Users reach into a sander's cabinet for stored tools while a motor coupling turns at 1,720 rpm behind them, so a guard must shut the coupling off from the storage room. Measured from the spindle axis toward the door, and up from the motor's cross member, the coupling's tube has a radius of 29.5 mm and the oil pan's floor is 91 mm up; the drain plug, 60 mm out, must stay on the door side. Two storage walls have outer faces 113 mm either side of the axis, with 5.5 mm holes 79 mm out and 31 mm up; the largest stored drum sticks 6 mm out through them, and the rubber edging of its slot stands 1.5 mm proud of them and comes within 72.4 mm of the axis, 73 mm up, where it curves at a radius of 58.5 mm. The guard carries no load but a hand's push, must come out when the pan is dropped, and is needed 1,500 times a year.

The guard is a U of 1.5 mm DC01, laser cut, folded and powder coated. Its web stands with its door-side face 48 mm from the axis: behind the drain plug, so oil can be changed with the guard on, and 17 mm clear of the coupling's tube.

The legs lie against the outer faces of the storage walls. Each has a 3.2 mm hole for a 4.2 mm tapping screw, driven from the storage room through the wall. Screws rather than welds let the guard out when the oil pan has to come down.

It is 79 mm high and starts 2 mm above the cross member, which leaves 10 mm under the pan. The legs reach 85 mm from the axis at the screws, but only 70 mm from 35 mm above the guard's foot upward. Full-length legs would run into the end of the largest drum; the cut leaves 2.4 mm to its edging where that comes nearest the axis. Lower down the cut alone would fall short: a square corner on each leg, 85 mm out and 35 mm above the guard's foot, would be 58.3 mm from the centre of the edging's curve, and so run 0.2 mm into the rubber. Both corners therefore have a 4 mm x 45° chamfer, which leaves 2.4 mm there too.

CAD program (OpenSCAD, mm):

```openscad
// Coupling guard. x runs from the spindle axis toward the door; z = 0 is the guard's foot, 2 mm above the cross member.
// BEARER_Z (the cross member's top), GUARD_Z and the second number of GUARD_SCREW are heights from the floor.

$fn = 96;

SHEET = 2;
THIN = 1.5;
RACK_Y = 111;
RACK_BACK = 68;
BEARER_Z = 491;
GUARD_X = 48;
GUARD_Z = BEARER_Z + 2;
GUARD_H = 79;
GUARD_SCREW = [79, 522];
CORNER = 4;  // chamfer on each leg

half = RACK_Y + SHEET + THIN;
reach = GUARD_SCREW[0] + 6;
back = GUARD_X - THIN;
shoulder = GUARD_SCREW[1] - GUARD_Z + 6;  // the legs are shorter from here up
eps = 0.01;

module block(x0, x1, y0, y1, z0, z1) {
    translate([x0, y0, z0])
        cube([x1 - x0, y1 - y0, z1 - z0]);
}

// A rectangle from x0 to x1, y either side of the axis, with its corners at x0 rounded.
module outline(x0, x1, y, radius) {
    hull() {
        for (side = [-1, 1])
            translate([x0 + radius, side * (y - radius)])
                circle(radius);
        translate([x0 + radius, -y])
            square([x1 - x0 - radius, 2 * y]);
    }
}

// The section of the bent sheet.
module folded() {
    difference() {
        outline(back, reach, half, 2 * THIN);
        outline(back + THIN, reach + eps, half - THIN, THIN);
    }
}

module guard() {
    difference() {
        linear_extrude(GUARD_H)
            folded();

        // room for the largest drum
        block(RACK_BACK + 2, reach + eps, -half - eps, half + eps,
              shoulder, GUARD_H + eps);

        // chamfers that clear the edging of its slot
        rotate([90, 0, 0])
            linear_extrude(2 * (half + eps), center = true)
                polygon([[reach - CORNER - eps, shoulder + eps],
                         [reach + eps, shoulder - CORNER - eps],
                         [reach + eps, shoulder + eps]]);

        // screw holes through both sides
        translate([GUARD_SCREW[0], 0, GUARD_SCREW[1] - GUARD_Z])
            rotate([90, 0, 0])
                cylinder(d = 3.2, h = 2 * (half + eps), center = true);
    }
}

guard();
```
